Needed: the moving half of a knee hinge, which swings the shank. One pattern serves both legs, 40 a year. Datum: knee axis, z outward from the leg, y up.

1. A metal pivot ring drives it: 60 mm diameter, z -16.5 to -12.5, six 10 mm wide round-ended notches (end centres at 27 mm radius) from 30 degrees, six M3 threads on a 50 mm circle from 0. It is bedded in epoxy.
2. The fixed half is 88 mm across and runs from z 0 to z -10.5, and its 63 mm bearing flange ends at z -12.
3. A fixed stop lug sweeps 32 to 42 mm radius, down to z -18.7. It must meet 10 × 10 × 8 mm buffers 86 degrees either side of upright, at 37 mm radius.
4. Shank: axis at z -71, sewn cuff of 57 mm outside radius, 62 mm strap at y -123 that doubles back on the plate.
5. Peak torque 23 N m, and 43 for a moment at a stop. No fold of cloth may enter the stop.

Torque comes in through the ring's notches, so six dogs grow from the plate into them. At about 27 mm radius each takes 43 / 0.027 / 6 = 265 N at worst, and the six screws only hold the ring in. The dogs are 0.3 mm small on each side for the epoxy.

The stop groove is blind: 1.3 mm of plate closes it on the skin side, and the fixed half covers it from outside. The disc clears that half by 0.6 mm, and the stop lug clears the groove's floor by 0.5 mm.

The disc reaches in to z -20.5, but the cuff's surface lies at z -14. The arm therefore steps outward below the hub and runs on at z -13. Between hub and strap, where the cuff twists it, a rib makes it 12 mm thick instead of 8.

Laser-sintered PA12 makes disc, arm and leg shell in one piece. Under the strap the arm is a closed two-cell box, and the strap turns round a raised bar, so no slot opens it.

CAD program (build123d, mm):

```python
"""Knee lower plate."""

import math
from collections import namedtuple
from build123d import *

LEG_X, HIP_X, KNEE_X = 82, 173, 153  # middle of the body to the leg's axis, and to z = 0 at the hip and at the knee
PRINT_PLAY = 0.3
M3_CLEAR = 3.4
FACE_Z = -4  # floor of the recess in the fixed half's outer face; the pivot ring's place is reckoned from it
RING_D, RING_T, ARM_WIDE, ARM_T = 88, 10.5, 50, 8
PIVOT_WIDE = 5
CLAMP_T = 2
SLEEVE_FLANGE_D = 63
SLEEVE_LIP = 1
STAR_D = 60
STAR_T = 4
STAR_PCD = 50
STAR_LOBES = 6
DOG_WIDE = 10
DOG_R = 27
RUNNING_GAP = 0.6
DISC_R, DISC_TOP, DISC_Z = RING_D / 2, -RING_T - RUNNING_GAP, -20.5
LUG_R = 37
LUG_WIDE = 10
GROOVE_Z = -19.2
BUFFER_LONG = 10
BUFFER_ANGLE = 86
OUTER_JOGGLE = (46, 62)
INNER_JOGGLE = (46, 66)
FLARE = 100
LOWER_ARM_Z = -13
LOWER_ARM = 163
RIB_HIGH = 4
RIB_END = (78, 90)
SADDLE_Y = {"Thigh": -INNER_JOGGLE[1], "Knee": 47, "Shank": -INNER_JOGGLE[1]}  # where the saddle under each arm begins
CELL_WALL, CELL_END, POWDER_HOLE = 2.5, 6, 6  # the box section under each strap
BAR_WIDE, BAR_T, BAR_GAP, BAR_POST = 10, 4, 2.3, 6  # the bar on each arm that its strap doubles back round
Cuff = namedtuple("Cuff", "radius low high strap_z strap_wide strap_end elastic tongue lap_end")
ARM_GAP = 1
SHELL_T, SHELL_SPAN, SHELL_TAPER, STITCH_D, STITCH_ANGLE, STITCHES = 3, 42, 36, 2, 38, 6
CUFFS = {
    "Thigh": Cuff(HIP_X + LOWER_ARM_Z - ARM_GAP - LEG_X, -160, -93, -123, 62, 120, None, 160, 80),
    "Knee": Cuff(KNEE_X - ARM_T - ARM_GAP - LEG_X, 30, 136, 106, 50, 125, 127, 165, 80),
    "Shank": Cuff(KNEE_X + LOWER_ARM_Z - ARM_GAP - LEG_X, -160, -70, -123, 62, 94, 96, 150, 66),
}
RIB_PITCH, RIB_GAP, RIB_DEEP = 10, 3, 0.7  # grooves of a ribbed band; this plate has none
UP = (Align.CENTER, Align.CENTER, Align.MIN)
FLIP = Rot(180, 0, 0)


def polar(radius, degrees):
    return radius * math.cos(math.radians(degrees)), radius * math.sin(math.radians(degrees))


def bolt_circle(diameter, count, first=0):
    return [polar(diameter / 2, first + 360 * k / count) for k in range(count)]


def on(z, points):
    return [(x, y, z) for x, y in points]


def each(frames, points, turn=Location()):
    """Places for a pattern of fasteners in each of several frames."""
    return [frame * Pos(*point) * turn for frame in frames for point in points]


def tangent_angle(centre, big, small):
    """Direction of the normal of the line that touches a circle of radius big at the origin and, clockwise of centre, a small one there."""
    return math.degrees(math.atan2(centre[1], centre[0]) - math.acos((big - small) / math.hypot(*centre)))


Band = namedtuple("Band", "start heading path thick low high lean", defaults=(0,))


def path_length(path):
    return sum(step[0] * math.radians(abs(step[1])) if isinstance(step, tuple) else step for step in path)


def along(band, distance):
    """Point and heading of a band's middle line."""
    here, heading = Vector(band.start), band.heading
    for step in band.path:
        run = min(distance, path_length([step]))
        if isinstance(step, tuple):
            radius = math.copysign(step[0], step[1])
            turn = math.degrees(run / radius)
            here += Vector(polar(radius, heading + 90)) - Vector(polar(radius, heading + turn + 90))
            heading += turn
        else:
            here += Vector(polar(run, heading))
        distance -= run
    return here, heading


def across(band, distance):
    """The plane that cuts a band there: x to its left, y up."""
    here, heading = along(band, distance)
    return Plane((here.X, here.Y, band.low), x_dir=(*polar(1, heading + 90), 0), z_dir=(*polar(1, heading), 0))


def make_band(band, ribbed=False):
    """A ribbed band has grooves along its right face."""
    wide = (band.high - band.low) / math.cos(math.radians(band.lean))
    with BuildPart() as strip:
        for k, step in enumerate(band.path):
            plane = across(band, path_length(band.path[:k]))
            with BuildSketch(plane), Locations(Rot(0, 0, -band.lean) * Pos(0, wide / 2)):
                Rectangle(band.thick, wide)
                if ribbed:
                    with Locations((-band.thick / 2, 0)), GridLocations(0, RIB_PITCH, 1, round(wide / RIB_PITCH) - 1):
                        Rectangle(2 * RIB_DEEP, RIB_GAP, mode=Mode.SUBTRACT)
            if isinstance(step, tuple):
                way = math.copysign(1, step[1])
                revolve(axis=Axis(plane.origin + plane.x_dir * way * step[0], (0, 0, way)), revolution_arc=abs(step[1]))
            else:
                extrude(amount=step)
    return strip.part


def hoop(inner, thick, first, last, low, high):
    """A band round the z axis from one angle to another."""
    radius = inner + thick / 2
    return Band(polar(radius, first), first + 90, [(radius, last - first)], thick, low, high)


PIVOT_TOP = FACE_Z - CLAMP_T
PIVOT_Z = PIVOT_TOP - PIVOT_WIDE
SLEEVE_Z = PIVOT_Z - SLEEVE_LIP
STAR_TOP = SLEEVE_Z - 0.5
STAR_Z = STAR_TOP - STAR_T
STAR_SCREWS = bolt_circle(STAR_PCD, STAR_LOBES)
DOG_ANGLES = [(k + 0.5) * 360 / STAR_LOBES for k in range(STAR_LOBES)]
BUFFERS = [Rot(0, 0, 90 + way * BUFFER_ANGLE) * Pos(LUG_R, 0, GROOVE_Z) for way in (1, -1)]
SINK_D = 6.8


def about_upright(x):
    """From coordinates about an upright axis of the wearer, with x outward, to those of a plate whose z = 0 lies so far from it."""
    return Plane((0, 0, -x), x_dir=(0, 0, 1), z_dir=(0, 1, 0)).location


def make_shell(name):
    """The end of an arm, about the leg's axis: it cups the leg, and the cuff is sewn to it through two rows of holes."""
    cuff = CUFFS[name]
    high, root = cuff.strap_wide - 2, cuff.radius + ARM_GAP + ARM_T - 2
    with BuildPart() as shell:
        with BuildSketch(Plane.XY.offset(cuff.strap_z)):
            Polygon((0, 0), polar(2 * cuff.radius, -SHELL_SPAN), polar(2 * cuff.radius, SHELL_SPAN), align=None)
            Circle(cuff.radius + SHELL_T, mode=Mode.INTERSECT)
            half = [polar(cuff.radius + SHELL_T, -SHELL_TAPER), (root, -ARM_WIDE / 2)]  # the wings thicken toward the arm
            Polygon(*half, *[(x, -y) for x, y in half[::-1]], align=None)
            Circle(cuff.radius, mode=Mode.SUBTRACT)
        extrude(amount=high / 2, both=True)
        with BuildSketch(Plane.XY.offset(SADDLE_Y[name])):  # a saddle under the arm, from near the hub to the shell's far edge
            Rectangle(cuff.radius + SHELL_T + ARM_GAP, ARM_WIDE, align=(Align.MIN, Align.CENTER))
            Circle(cuff.radius, mode=Mode.SUBTRACT)
        extrude(amount=cuff.strap_z + math.copysign(high / 2, cuff.strap_z) - SADDLE_Y[name])
        with Locations(*[Rot(0, 0, way * STITCH_ANGLE) * Pos(cuff.radius, 0, cuff.strap_z) * Rot(0, 90, 0) for way in (1, -1)]):
            with GridLocations(high / STITCHES, 0, STITCHES, 1):
                Cylinder(STITCH_D / 2, 3 * SHELL_T, mode=Mode.SUBTRACT)
    return shell.part


def make_arm_cells(name):
    """Under its strap each arm is a closed box of two cells. The powder leaves them by holes that the cuff covers."""
    cuff = CUFFS[name]
    long = cuff.strap_wide - 2 * CELL_END
    with BuildPart() as cells:
        with BuildSketch(Plane.XY.offset(cuff.strap_z)) as outline:
            Rectangle(cuff.radius + ARM_GAP + ARM_T - CELL_WALL, ARM_WIDE - 2 * CELL_WALL, align=(Align.MIN, Align.CENTER))
            Circle(cuff.radius + CELL_WALL, mode=Mode.SUBTRACT)
            Rectangle(4 * cuff.radius, CELL_WALL, mode=Mode.SUBTRACT)
            fillet(outline.vertices(), 1.5)
        extrude(amount=long / 2, both=True)
        with BuildSketch(Plane.YZ.offset(cuff.radius + CELL_WALL + 1)), Locations((0, cuff.strap_z)), GridLocations(ARM_WIDE / 2, long - 2 * POWDER_HOLE, 2, 2):
            Circle(POWDER_HOLE / 2)
        extrude(amount=-3 * CELL_WALL)
    return cells.part


def make_strap_bar(name, face):
    """It stands on two posts over the arm's face, so that no slot cuts the arm."""
    cuff = CUFFS[name]
    span, high = cuff.strap_wide + 2, BAR_GAP + BAR_T
    with BuildPart() as bar:
        with BuildSketch(Plane.XZ.offset(-cuff.strap_z)), Locations((0, face + BAR_GAP + BAR_T / 2)):
            SlotOverall(BAR_WIDE, BAR_T)
        extrude(amount=span / 2, both=True)
        with Locations((0, cuff.strap_z, face - 1)), GridLocations(0, span + BAR_POST, 1, 2):
            Box(2 * BAR_WIDE, BAR_POST, high + 1, align=UP)
        fillet([e for e in bar.edges().filter_by(Axis.Y) if abs(e.center().X) > BAR_WIDE - 0.1 and e.center().Z > face], BAR_T)
    return bar.part


def dog_outlines(play=0):
    """The notches between the pivot ring's lobes."""
    with BuildSketch() as dogs:
        for angle in DOG_ANGLES:
            with Locations(Rot(0, 0, angle)):
                SlotCenterPoint((DOG_R + DOG_WIDE / 2, 0), (DOG_R, 0), DOG_WIDE - 2 * play)
    return dogs.sketch


cuff = "Shank"
seat_x = KNEE_X

face_z = LOWER_ARM_Z + ARM_T
with BuildPart() as plate:
    with BuildSketch(Plane.YZ) as side:
        inner = [(DISC_R, DISC_Z), (-INNER_JOGGLE[0], DISC_Z), (-INNER_JOGGLE[1], LOWER_ARM_Z), (-LOWER_ARM, LOWER_ARM_Z)]
        outer = [(DISC_R, DISC_TOP), (-OUTER_JOGGLE[0], DISC_TOP), (-OUTER_JOGGLE[1], face_z + RIB_HIGH), (-RIB_END[0], face_z + RIB_HIGH),
                 (-RIB_END[1], face_z), (-LOWER_ARM, face_z)]
        with BuildLine():
            Polyline(*inner, *outer[::-1], close=True)
        make_face()
        fillet([v for v in side.vertices() if -LOWER_ARM < v.X < 0], 6)
    extrude(amount=DISC_R + 1, both=True)
    with BuildSketch() as face:
        half = [polar(DISC_R, tangent_angle((-ARM_WIDE / 2, -FLARE), DISC_R, 0)), (-ARM_WIDE / 2, -FLARE), (-ARM_WIDE / 2, -LOWER_ARM)]
        other = [(-x, y) for x, y in half[::-1]]
        with BuildLine():
            Polyline(*half, *other)
            ThreePointArc(other[-1], (0, DISC_R), half[0])
        make_face()
        fillet([v for v in face.vertices() if v.Y < -DISC_R], 8)
    extrude(amount=DISC_Z - 1, mode=Mode.INTERSECT)
    add(about_upright(seat_x - LEG_X) * make_shell(cuff))
    add(about_upright(seat_x - LEG_X) * make_arm_cells(cuff), mode=Mode.SUBTRACT)
    add(make_strap_bar(cuff, face_z))
    with Locations((0, 0, SLEEVE_Z - RUNNING_GAP)):  # room for the fixed half's bearing flange
        Cylinder(SLEEVE_FLANGE_D / 2 + RUNNING_GAP, RING_T, align=UP, mode=Mode.SUBTRACT)
    with BuildSketch(Plane.XY.offset(STAR_Z)):  # the pivot ring's lobes lie between six dogs, bedded in epoxy
        Circle(STAR_D / 2 + PRINT_PLAY)
        add(dog_outlines(PRINT_PLAY), mode=Mode.SUBTRACT)
    extrude(amount=STAR_T, mode=Mode.SUBTRACT)
    with Locations(*each([Location()], on(DISC_Z, STAR_SCREWS), FLIP)):
        CounterSinkHole(M3_CLEAR / 2, SINK_D / 2, counter_sink_angle=90)
    wide = LUG_WIDE + 2 * RUNNING_GAP
    add(make_band(hoop(LUG_R - wide / 2, wide, 90 - BUFFER_ANGLE, 90 + BUFFER_ANGLE, GROOVE_Z, DISC_TOP)), mode=Mode.SUBTRACT)
    with Locations(*BUFFERS):
        Box(wide, BUFFER_LONG, RING_T, align=UP, mode=Mode.SUBTRACT)

result = plate.part
```
